- Backs a gripper jaw that holds a cook's pick, and joins it to the gripper's finger.
- Datum: the finger's lower screw hole. A second hole lies 16 mm above it. Both are 4.5 mm clearance holes for M4 × 16 button-head screws through 7 mm of finger.
- The finger's flat face is 16 mm wide and runs from 9 mm below the datum to 24 mm above.
- The jaw has a flat back, 46 mm wide, from 8 mm below the datum to 35 mm above. It takes four M3 × 16 socket screws, 16 mm to either side, at 2 mm below and 29 mm above the datum. They may enter it by up to 10 mm.
- Grip force: up to 180 N.
- Oil, steam and daily wiping near food.
- 8,000 a year.

The finger's screws need something to bite in, and this plate's thickness provides it. M4 × 16 screws through 7 mm of finger leave 9 mm, so the plate is 10 mm thick and the screw ends stay 1 mm short of the jaw.

The four M3 screws go in from the finger's side. Their heads sit in 6 mm counterbores 3.2 mm deep, just below the surface, and their ends enter the jaw by 9.2 mm. They stand clear of the 16 mm finger, so the jaw can come off while the plate stays on.

Acetal takes up hardly any water, wipes clean and holds a thread. The grip presses it with only 180 / (16 × 32) = 0.35 MPa. A solid block this thick would sink and form voids if it were moulded, so it is milled from plate in two set-ups. The outline follows the jaw, with 2 mm corners.

The model, in CadQuery:

```python
"""Jaw plate.

The brief's datum, the finger's lower screw hole, is at y = 0, z = 144, and z runs up.
The face at x = 21 lies on the finger, the one at x = 11 on the jaw.
"""

import cadquery as cq

CLEARANCE = {2: 2.4, 2.5: 2.9, 3: 3.4, 4: 4.5, 5: 5.5, 6: 6.6}
JAW_X, JAW_W, JAW_Z, JAW_CORNER, JAW_SCREWS, JAW_SPLIT = (1, 21), 46, (136, 179), 2, (144, 160), 11
JAW_HOLES, JAW_HOLE_D, JAW_HOLE_DEPTH = [(y, z) for y in (-16, 16) for z in (142, 173)], 6, 3.2

back = JAW_X[1]
plate = (
    cq.Workplane("YZ", origin=(JAW_SPLIT, 0, sum(JAW_Z) / 2))
    .rect(JAW_W, JAW_Z[1] - JAW_Z[0])
    .extrude(back - JAW_SPLIT)
    .edges("|X")
    .fillet(JAW_CORNER)
    .copyWorkplane(cq.Workplane("YZ", origin=(back, 0, 0)))
    .pushPoints([(0, z) for z in JAW_SCREWS])
    .hole(4)
    .pushPoints(JAW_HOLES)
    .cboreHole(CLEARANCE[3], JAW_HOLE_D, JAW_HOLE_DEPTH)
)

result = plate
```
